This link joins a robot's shoulder to its elbow, 1,500 mm apart. Datum: shoulder axis, x to the elbow, y along the axis, z forward.

- Shoulder, +y: a reducer's 340 mm output, face at y = 240, twelve M20 screws on a 280 mm circle, 36.7 kNm.
- Shoulder, −y: a crank shaft's two oiled bearings, 120 x 180 x 46, starting at y = −130 and −20.
- Elbow: two taper bearings, 100 x 180 x 37, shouldered at y = ±196, with 168 mm seals inside them. A housing 300 mm wide swings between. Thrust toward the shoulder reaches 160 kN.
- Folded, the crank comes within 200 mm behind the pivot line at x = 640. A damper 130 mm high stands between, based at (590, −97, −47), facing back and tilted 13° toward the shoulder.
- Two dampers for the housing's lever sit at (984, ±80, −59), facing back and tilted 24° toward the elbow. A stop face lies at (−51, 135, −347), facing away from the elbow and tilted 24° forward.

A cable harness climbs inside. We need 300 a year.

The arm must be stiff in bending and twist, hold two lines of bearings and leave room for cables. A closed box does all three. I cast it in ductile iron in sand, with cores for the inside and the fork, and 25 mm walls.

Where the crank folds in, the box is 325 mm deep. Centred on the pivot line, it would leave under 40 mm for the 130 mm damper when folded. So the body bows forward, and its back lies only 20 mm behind the line at x = 640.

The crank's bearings share one 180 mm bore, cut from the −y side. The reducer's output enters a shallow recess on the other side, with 0.3 mm of play so that the arm can line up before the screws are tightened. The iron behind the recess is 64 mm thick, as the twelve screw holes go 54 mm deep with the drill's point. At 44 mm they would break through into the harness's room, and oil could creep past the screws onto the cables. The fork is 330 mm wide inside and clears the housing by 15 mm a side. Each elbow seat steps down from 180 to 168 mm for the seal. The harness enters through a 170 x 90 mm port in the back. Lugs and pads for the stops are cast on.

The part in CadQuery (millimetres):

```python
"""Lower arm."""

import math
import cadquery as cq

NEAR, FAR, DOWN, REAR = (cq.Vector(*v) for v in ((0, -1, 0), (0, 1, 0), (0, 0, -1), (1, 0, 0)))
SIDES = (NEAR, FAR)
ORIGIN = cq.Vector(0, 0, 0)


def on_face(at, way):
    """The place of a piece whose z points along way."""
    return cq.Location(cq.Plane(at, (0, 1, 0) if abs(way.x) > 0.1 else (1, 0, 0), way))


def ring(at, way, circle, angles):
    """Places on a bolt circle at these angles."""
    return [on_face(at, way) * cq.Location((0, 0, 0), (0, 0, 1), a) * cq.Location((circle / 2, 0, 0)) for a in angles]


def on_posts(*offsets):
    return tuple(post + offset for post in (60, 180, 300) for offset in offsets)


def corners(*points):
    """The belt that rounds the corners (u, v, radius) of an anticlockwise polygon."""
    circles = []
    for before, (u, v, r), after in zip(points[-1:] + points[:-1], points, points[1:] + points[:1]):
        a = cq.Vector(u - before[0], v - before[1]).normalized()
        b = cq.Vector(after[0] - u, after[1] - v).normalized()
        turn = a.cross(b).z
        centre = cq.Vector(u, v) + (b - a) * (r / abs(turn))
        circles.append((centre.x, centre.y, math.copysign(r, turn)))
    return tuple(circles)


DRAFT = 1.5
LEAD = 1  # lead-in chamfers
PITCH = {8: 1.25, 16: 2, 20: 2.5}
CLAMP_HOLE = 9
CARRIER_PLAY = 0.3  # in the recesses for the reducers' outputs, so that a link lines up with its second bearing before it is screwed tight
SEAT_GRIP = 0.03  # the seats of outer rings are N7
LOWER_ARM = 1500
REDUCER_FLANGE_FROM, REDUCER_CARRIER = 185, 340
REDUCER_OUT_CIRCLE, REDUCER_OUT_ANGLES = 280, on_posts(-24, -8, 8, 24)
PILOT = 5
CRANK_BEARING_OUTER, CRANK_BEARING_WIDTH = 180, 46  # cylindrical roller bearing NCF 3024, 120 x 180 x 46
ELBOW_BEARING_OUTER = 180  # taper roller bearing 30220, 100 x 180 x 37
CHEEK_OUT = 425
OUTPUT_FACE = CHEEK_OUT - REDUCER_FLANGE_FROM  # of the two shoulder reducers
RANGE_2 = (-65, 90)
OPENING = (25, 158)
BLOCK_DAMPER = (120, 90, 130)
DAMPER_SCREWS = 70
BACK_BUFFER = cq.Vector(-440, 135, 662)
GAUGE_2 = (235, 215)  # x and z where a calibration pin through the robot's frame enters the arm when it stands upright

ARM_ROWS = ((0, -210, 266, -228, 142), (100, -192, 273, -227, 142), (240, -120, 303, -222, 146), (440, -45, 320, -208, 162), (640, -20, 305, -198, 180), (890, -20, 264, -196, 194),
            (1150, -52, 206, -222, 222), (1350, -108, 150, -248, 248), (1430, -122, 134, -254, 254), (LOWER_ARM, -126, 129, -256, 256))
ARM_CORNER, ARM_WALL = 75, 25
HUB_NEAR, HUB_FAR = 150, OUTPUT_FACE + PILOT
FORK_IN, FORK_OUT, FORK_SHOULDER, FORK_BORE = 165, 268, 196, 168
FORK_OUTLINE = ((1000, -118, 40), (1700, -170, 40), (1700, 250, 40), (1380, 250, 40), (1290, 92, -50))
ARM_PLUG, ARM_PLUG_SIZE, ARM_PLUG_FACE = (539, 130), (70, 40), 178
ARM_PORT, ARM_PORT_SIZE = (560, 70), (170, 90)  # the harness enters the arm's back here
ARM_TIP = REAR * LOWER_ARM
AT_ARM_LUG = cq.Location((0, 0, 0), (0, 1, 0), 90 + RANGE_2[0] - 1)
ARM_LUG, ARM_LUG_HALF = corners((95, -372, 6), (128, -372, 10), (200, -40, 6), (95, -150, 6)), 35
AT_FOLDED = cq.Location((0, 0, 0), (0, 1, 0), OPENING[0] - 12)
FOLDED_DAMPER = cq.Vector(585, -97, BLOCK_DAMPER[2] - 43)  # over its pin the crank's back rises by 11.5 degrees
FOLDED_PAD = corners((520, FOLDED_DAMPER.z, 4), (652, FOLDED_DAMPER.z, 6), (652, 150, 6), (510, 115, 6))
FOLDED_WIDTH = BLOCK_DAMPER[1] / 2 + 4 - FOLDED_DAMPER.y
AT_STRETCHED = cq.Location(ARM_TIP, (0, 1, 0), OPENING[1] - 2)
STRETCHED_PAD = corners((452, -185, 6), (540, -225, 6), (534, -156, 4), (456, -156, 4))  # the lever's underside rises by 3 degrees
CRANK_BEARINGS = (-130, -20)
HUB_BORE = 166


def belt(plane, circles, inset=0):
    """The arcs and straights of a belt laid round these circles, drawn in by inset."""
    wheels = [(cq.Vector(u, v), r - inset) for u, v, r in circles]
    normals = []
    for (a, ra), (b, rb) in zip(wheels, wheels[1:] + wheels[:1]):
        along, lean = (b - a).normalized(), (ra - rb) / (b - a).Length
        normals.append(along * lean + cq.Vector(along.y, -along.x) * math.sqrt(1 - lean * lean))
    start = wheels[-1][0] + normals[-1] * wheels[-1][1]
    outline = plane.moveTo(start.x, start.y)
    for k, (a, ra) in enumerate(wheels):
        on, off = normals[k - 1], normals[k]
        p = a + on * ra
        outline = outline.lineTo(p.x, p.y).threePointArc(a + (on + off).normalized() * ra, a + off * ra)
    return outline.close()


def spun(profile):
    """A body of revolution about z from (radius, z) corners."""
    return cq.Workplane("XZ").polyline(profile).close().revolve(360, (0, 0, 0), (0, 1, 0)).val()


def thread(d, depth):
    """A blind thread has three pitches of tap drill and the drill's point under it."""
    r, core, deep = d / 2, round(d - PITCH[d] + 0.01, 1) / 2, depth + 3 * PITCH[d]
    return spun([(0, 1), (r, 1), (r, -depth), (core, -depth), (core, -deep), (0, -deep - 0.6 * core)])


def gauge_seat(d=6, depth=10):
    """A seat for a calibration pin. The pins on the two links of an axis lie in one plane when it stands at 0."""
    r, core = d / 2, (d - 0.2) / 2
    return spun([(0, 1), (r, 1), (r, -depth - 1), (core, -depth - 1), (0, -depth - 1 - 0.6 * core)])


def plain_hole(d, depth):
    r = d / 2
    return spun([(0, 1), (r, 1), (r, -depth - 1), (0, -depth - 1 - 0.6 * r)])


def arm_section(row, inset):
    x, rear, front, far, near = row
    rear, front, far, near, lean = rear + inset, front - inset, far + inset, near - inset, math.tan(math.radians(DRAFT))
    points = [(rear, 0), (rear - lean * far, far), (front + lean * far, far), (front, 0), (front - lean * near, near), (rear + lean * near, near)]
    outline = cq.Face.makeFromWires(cq.Wire.makePolygon([cq.Vector(x, -v, u) for u, v in points], close=True))
    return outline.fillet2D(ARM_CORNER - inset, [v for v in outline.Vertices() if abs(v.Y) > 1])


def arm_beam(inset=0):
    """Lofted from pivot to pivot, with a barrel at each end."""
    sections = [arm_section(row, inset) for row in ARM_ROWS]
    beam = cq.Workplane(obj=cq.Solid.makeLoft([section.outerWire() for section in sections]))
    for k, way in ((0, NEAR), (-1, FAR)):
        middle = cq.Vector(ARM_ROWS[k][0], 0, sum(ARM_ROWS[k][1:3]) / 2)
        upper = cq.Solid.makeBox(1000, 1000, 1000, middle - cq.Vector(500, 500, 0))
        half = sections[k].intersect(upper).Faces()[0]
        beam = beam.union(cq.Solid.revolve(half, 180, middle, middle + way))
    return beam


def lower_arm_skin():
    fork_boss = cq.Workplane("ZX", origin=(LOWER_ARM, 150, 0)).circle(226 / 2).extrude(FORK_OUT - 150, taper=DRAFT)
    lug = belt(cq.Workplane("XZ", origin=(0, BACK_BUFFER.y + ARM_LUG_HALF, 0)), ARM_LUG).extrude(2 * ARM_LUG_HALF)
    folded = belt(cq.Workplane("XZ"), FOLDED_PAD).extrude(FOLDED_WIDTH)
    stretched = belt(cq.Workplane("XZ", origin=(0, 118, 0)), STRETCHED_PAD).extrude(2 * 118)
    plug_boss = (
        cq.Workplane("XZ", origin=(ARM_PLUG[0], -155, ARM_PLUG[1]))
        .slot2D(ARM_PLUG_SIZE[0] + 24, ARM_PLUG_SIZE[1] + 24)
        .extrude(ARM_PLUG_FACE - 155, taper=10)
    )
    return (
        arm_beam()
        .union(cq.Workplane("ZX", origin=(0, 130, 0)).circle(374 / 2).extrude(HUB_FAR - 130, taper=DRAFT))
        .union(cq.Workplane("XZ", origin=(0, -120, 0)).circle(256 / 2).extrude(HUB_NEAR - 120, taper=3))
        .union(fork_boss)
        .union(fork_boss.mirror("XZ"))
        .union(lug.val().moved(AT_ARM_LUG))
        .union(folded.val().moved(AT_FOLDED))
        .union(stretched.val().moved(AT_STRETCHED))
        .union(plug_boss)
    )


def lower_arm_room():
    room = (
        arm_beam(ARM_WALL)
        .cut(cq.Workplane("XZ", origin=(0, 300, 0)).circle((CRANK_BEARING_OUTER + 44) / 2).extrude(600))
        .cut(cq.Workplane("ZX", origin=(0, 176, 0)).circle(330 / 2).extrude(100))  # leaves 10 of iron under the reducer's screw holes, which keeps the oil in
        .cut(cq.Workplane("XZ", origin=(LOWER_ARM, 300, 0)).circle(216 / 2).extrude(600))
    )
    return max(room.solids().vals(), key=lambda solid: solid.Volume())


def fork_gap():
    """A drafted body that is parted at y = 0."""
    root = belt(cq.Workplane("XZ"), FORK_OUTLINE).val()
    top = belt(cq.Workplane("XZ", origin=(0, -FORK_IN, 0)), FORK_OUTLINE, FORK_IN * math.tan(math.radians(DRAFT))).val()
    half = cq.Workplane(obj=cq.Solid.makeLoft([root, top], True)).faces("<Y").edges().fillet(20)
    return half.union(half.mirror("XZ"))


def hub_bores():
    """The crank bearings' seat, the hub's bore and the reducer's pilot."""
    seat, pilot, bore = (CRANK_BEARING_OUTER - SEAT_GRIP) / 2, (REDUCER_CARRIER + CARRIER_PLAY) / 2, HUB_BORE / 2
    shoulder = CRANK_BEARINGS[1] + CRANK_BEARING_WIDTH
    return spun([
        (0, -HUB_NEAR - 0.5), (seat + LEAD + 0.5, -HUB_NEAR - 0.5), (seat, -HUB_NEAR + LEAD), (seat, shoulder),
        (bore, shoulder), (bore, OUTPUT_FACE),
        (pilot, OUTPUT_FACE), (pilot, HUB_FAR - LEAD), (pilot + LEAD + 0.5, HUB_FAR + 0.5), (0, HUB_FAR + 0.5),
    ]).moved(on_face(ORIGIN, FAR))


def fork_bores():
    """The elbow bearings' seats and the seal seats between them."""
    seat, bore = (ELBOW_BEARING_OUTER - SEAT_GRIP) / 2, FORK_BORE / 2
    return spun([
        (0, -FORK_OUT - 0.5), (seat + LEAD + 0.5, -FORK_OUT - 0.5), (seat, -FORK_OUT + LEAD), (seat, -FORK_SHOULDER),
        (bore, -FORK_SHOULDER), (bore, FORK_SHOULDER),
        (seat, FORK_SHOULDER), (seat, FORK_OUT - LEAD), (seat + LEAD + 0.5, FORK_OUT + 0.5), (0, FORK_OUT + 0.5),
    ]).moved(on_face(ARM_TIP, FAR))


LOWER_ARM_HOLES = dict(
    reducer=(thread(20, 41), ring(FAR * OUTPUT_FACE, FAR, REDUCER_OUT_CIRCLE, REDUCER_OUT_ANGLES)),
    damper=(thread(16, 30), [AT_STRETCHED * cq.Location((495, y, -156)) for y in (-80, 80)]),
    block=(thread(8, 16), [AT_FOLDED * on_face(FOLDED_DAMPER + REAR * x, DOWN) for x in (-DAMPER_SCREWS / 2, DAMPER_SCREWS / 2)]),
    gauge=(gauge_seat(), [on_face(cq.Vector(GAUGE_2[0], 223, GAUGE_2[1]), FAR), on_face(ARM_TIP + cq.Vector(123, 178, 0), REAR)]),
    clamp=(plain_hole(CLAMP_HOLE, 105), [on_face(cq.Vector(x, side.y * 235, z), side) for side in SIDES for x, z in ((330, -10), (1100, 20))]))

arm = (
    lower_arm_skin()
    .cut(lower_arm_room())
    .cut(fork_gap())
    .cut(cq.Workplane("XZ", origin=(ARM_PLUG[0], -130, ARM_PLUG[1])).slot2D(*ARM_PLUG_SIZE).extrude(ARM_PLUG_FACE - 129))
    .cut(cq.Workplane("XY", origin=(*ARM_PORT, -60)).slot2D(*ARM_PORT_SIZE).extrude(100))
    .cut(hub_bores())
    .cut(fork_bores())
)
for tool, places in LOWER_ARM_HOLES.values():
    for place in places:
        arm = arm.cut(tool.moved(place))

result = arm
```
